- Carries the right drive wheel, motor and gears of a robot vacuum; swings 15°. 50,000 a year.
- Datum: pivot axis at the motor's face; x toward the axle, y down, z outboard.
- Motor on the pivot, inboard: can 24.4, boss 6.4, two M3 holes 17 apart.
- Pivot bore: 28.3, in a 1.7 mm wall with its outboard face at z −1.2.
- Gear pins, 2 × 18: x 12, 24, 36. Their 18.7 mm wheels start at z 3, 6.5, 10.
- Axle: x 53.6; 6 mm stub from z 8.5 to 13.5, then a 26.7 mm gear.
- Cover: starts at z 18.8; holes at x 18 and 40, y ±12.8.
- Spring loop: (−3, −21.7, 10.5), pulls 13.3 N.
- Upper stop: (47, −16.5), 65 N.
- Lower stop and switch: x 30, y −1.8, z −1 to −9; 70 N in a parcel shock.
- Room: 18 ahead of the pivot, 25 above it.
- Hair and dust about.

The arm has to hold four gear centres while it swings and takes knocks, so it is one moulding in glass-filled nylon, shaped as a closed-sided tray 18.8 deep with a 2 mm floor.

- A sleeve, 24.8 inside and 28 outside, takes the motor can and is itself the pivot journal. Motor and pivot then share one axis.
- The pin bosses rise in steps of 3.5, because wheels 18.7 across on 12 mm centres must run in separate layers.
- The axle's boss ends at z 13.3, 0.2 short of its gear.
- The flank at the upper stop is the tray's own side wall, so no extra stop is needed.
- A ribbed horn carries a 5.8 boss for the spring's screw. It sees 13.3 N × 7.5 mm, about 5 MPa.
- A 5 mm peg reaches inboard as lower stop and switch finger: 70 N × 2.1 mm gives about 12 MPa.

All seats lie along z, so a two-plate mould makes it without slides.

The model, in FreeCAD:

```python
"""Right swing arm."""

import math
import FreeCAD as App
import Part
from FreeCAD import Vector

WALL, DRAFT, LEAST_DRAFT = 2, 0.7, 0.55
COVE = 1
PINION = 12
WHEEL = 36
FINAL = 32
FINE = 0.5
COARSE = 0.8
STAGE = FINE * (PINION + WHEEL) / 2
LAYER = 3.5
PIN_D = 2
WHEEL_D = 62
PIVOT_Z = 40
ARM_X = 97.5
ARM_L = 3 * STAGE + COARSE * (PINION + FINAL) / 2
ARM_SLOPE = math.degrees(math.asin((PIVOT_Z - WHEEL_D / 2) / ARM_L))
ARM_R = 16.5
ARM_DEPTH = 18.8
ARM_SCREWS = [(18, -12.8), (40, -12.8), (40, 12.8), (18, 12.8)]
HORN, PEG_U, PEG_D, PEG_PLAY = (-3, 21.7), 30, 5, 0.8
HOOK_X = 108
HOOK_GAP = 7
PEG_V = (PEG_U * math.sin(math.radians(ARM_SLOPE)) - PEG_D / 2 - PEG_PLAY) / math.cos(math.radians(ARM_SLOPE))
MOTOR_HOLES = 17


def outline(*arcs):
    """A closed wire of arcs, with straight lines across the gaps."""
    edges = []
    for k, (start, middle, end) in enumerate(arcs):
        last = arcs[k - 1][2]
        if last.distanceToPoint(start) > 0.001:
            edges.append(Part.LineSegment(last, start).toShape())
        edges.append(Part.Arc(start, middle, end).toShape())
    return Part.Wire(edges)


def arm_ends(r, z):
    left = (Vector(0, r, z), Vector(-r, 0, z), Vector(0, -r, z))
    right = (Vector(ARM_L, -r, z), Vector(ARM_L + r, 0, z), Vector(ARM_L, r, z))
    return left, right


def arm_plan(less, z):
    return outline(*arm_ends(ARM_R - less, z))


def cavity_plan(less, z):
    """The inside of the arm, with rounded corners beside the screw posts."""
    r, post, corner = ARM_R - 1.8 - less, 2.5 + less, 0.6 + COVE - less
    reach = post + corner
    arcs = []
    for x, y in ARM_SCREWS:
        side = math.copysign(1, y)
        centre, out = Vector(x, y, z), Vector(0, side, 0)
        across = r - corner - abs(y)
        along = side * math.sqrt(reach ** 2 - across ** 2)
        a, b = Vector(along, side * across, 0), Vector(-along, side * across, 0)
        touch_a, touch_b = centre + a * (post / reach), centre + b * (post / reach)
        middle_a = centre + a + (out - a * (1 / reach)).normalize() * corner
        middle_b = centre + b + (out - b * (1 / reach)).normalize() * corner
        arcs += [
            (centre + a + out * corner, middle_a, touch_a),
            (touch_a, centre - out * post, touch_b),
            (touch_b, middle_b, centre + b + out * corner),
        ]
    left, right = arm_ends(r, z)
    return outline(left, *arcs[:6], right, *arcs[6:])


def rib_plan(less, z):
    x0, x1 = HORN[0] - 1 + less, HORN[0] + 1 - less
    y0, y1 = ARM_R - 0.5 + less, HORN[1] - less
    return Part.makePolygon([Vector(x0, y0, z), Vector(x1, y0, z), Vector(x1, y1, z), Vector(x0, y1, z), Vector(x0, y0, z)])


def prism(plan, less, z0, z1, draft=DRAFT):
    """The plan at z0, drawn to z1 and narrowing by the draft on the way."""
    taper = abs(z1 - z0) * math.tan(math.radians(draft))
    return Part.makeLoft([plan(less, z0), plan(less + taper, z1)], True, True)


def disc(d, z0, z1, at=(0, 0), draft=DRAFT):
    """A round prism; d is at z0."""
    h = abs(z1 - z0)
    way = Vector(0, 0, math.copysign(1, z1 - z0))
    return Part.makeCone(d / 2, d / 2 - h * math.tan(math.radians(draft)), h, Vector(at[0], at[1], z0), way)


def coved(solid, z, r=COVE):
    """The solid with its edges at z rounded."""
    return solid.makeFillet(r, level(solid.Edges, z))


def level(edges, z):
    """The edges that lie at that height."""
    return [e for e in edges if e.BoundBox.ZLength < 0.01 and abs(e.CenterOfMass.z - z) < 0.01]


def cored(d, z0, z1, at):
    """A hole on a tapered core pin; d is at the mouth, z0."""
    return disc(d, z0, z1, at, LEAST_DRAFT)


GEAR_PINS, PIN_FEET = [(STAGE * k, 0) for k in (1, 2, 3)], (1.2, 1.2, 3.6)


def make_left_swing_arm():
    arm = prism(arm_plan, -0.25, 0, ARM_DEPTH)
    arm = arm.cut(coved(prism(cavity_plan, 0, ARM_DEPTH, WALL), WALL))

    # sleeve that holds the motor and is the inner pivot
    arm = arm.fuse(disc(31, 0, -1, draft=1)).removeSplitter()
    arm = arm.fuse(disc(28, -1, -5, draft=1)).removeSplitter()
    arm = arm.cut(coved(disc(24.8, -5, 0, draft=1), 0))
    arm = arm.cut(Part.makeCylinder(6.5 / 2, WALL))
    for y in (MOTOR_HOLES / 2, -MOTOR_HOLES / 2):
        arm = arm.cut(Part.makeCylinder(3.2 / 2, WALL, Vector(0, y, 0)))

    # seats for gear pins and axle
    for k, pin in enumerate(GEAR_PINS):
        arm = arm.fuse(disc(4.5, 1, 2.85 + k * LAYER, pin)).removeSplitter()
    for pin, foot in zip(GEAR_PINS, PIN_FEET):
        arm = arm.cut(cored(PIN_D + 0.2, 11, foot, pin))
    axle = (ARM_L, 0)
    arm = arm.fuse(disc(9.6, 1, 13.3, axle)).removeSplitter()
    seats = [Vector(x, y, WALL) for x, y in (*GEAR_PINS[1:], axle)]
    arm = arm.makeFillet(COVE, [e for e in level(arm.Edges, WALL)
                                if any(e.CenterOfMass.distanceToPoint(s) < 0.1 for s in seats)])
    arm = arm.cut(cored(6.25, 13.3, 8, axle))
    arm = arm.cut(coved(disc(5.6, 8, WALL, axle), WALL))
    for at in ARM_SCREWS:
        arm = arm.cut(cored(1.85, ARM_DEPTH, 4, at))

    # spring horn and stop peg
    x, y = HORN
    corners = [Vector(x - 7, 13, 0), Vector(x + 10, 15, 0), Vector(x + 1.5, y + 2.6, 0), Vector(x - 3, y + 2.6, 0)]
    horn = Part.Face(Part.makePolygon(corners + corners[:1])).extrude(Vector(0, 0, 3))
    horn = horn.makeFillet(2, [e for e in horn.Edges if e.BoundBox.ZLength > 1 and e.CenterOfMass.y > y])
    horn = horn.cut(Part.Face(arm_plan(1, 0)).extrude(Vector(0, 0, 3)))
    arm = arm.fuse(horn).removeSplitter()
    boss = HOOK_X - ARM_X - HOOK_GAP / 2
    post = disc(5.8, 0, boss, HORN, LEAST_DRAFT).fuse(prism(rib_plan, 0, 0, boss, LEAST_DRAFT)).removeSplitter()
    arm = arm.fuse(post).removeSplitter()
    arm = arm.cut(cored(2.25, boss, 0, HORN))
    arm = arm.fuse(disc(PEG_D, 0, -9.5, (PEG_U, PEG_V), LEAST_DRAFT)).removeSplitter()
    arm = arm.cut(cored(2.2, -9.5, 0, (PEG_U, PEG_V)))
    return arm.removeSplitter()


piece = make_left_swing_arm()

result = piece.mirror(Vector(0, 0, 0), Vector(0, 1, 0))
Part.show(result)
```
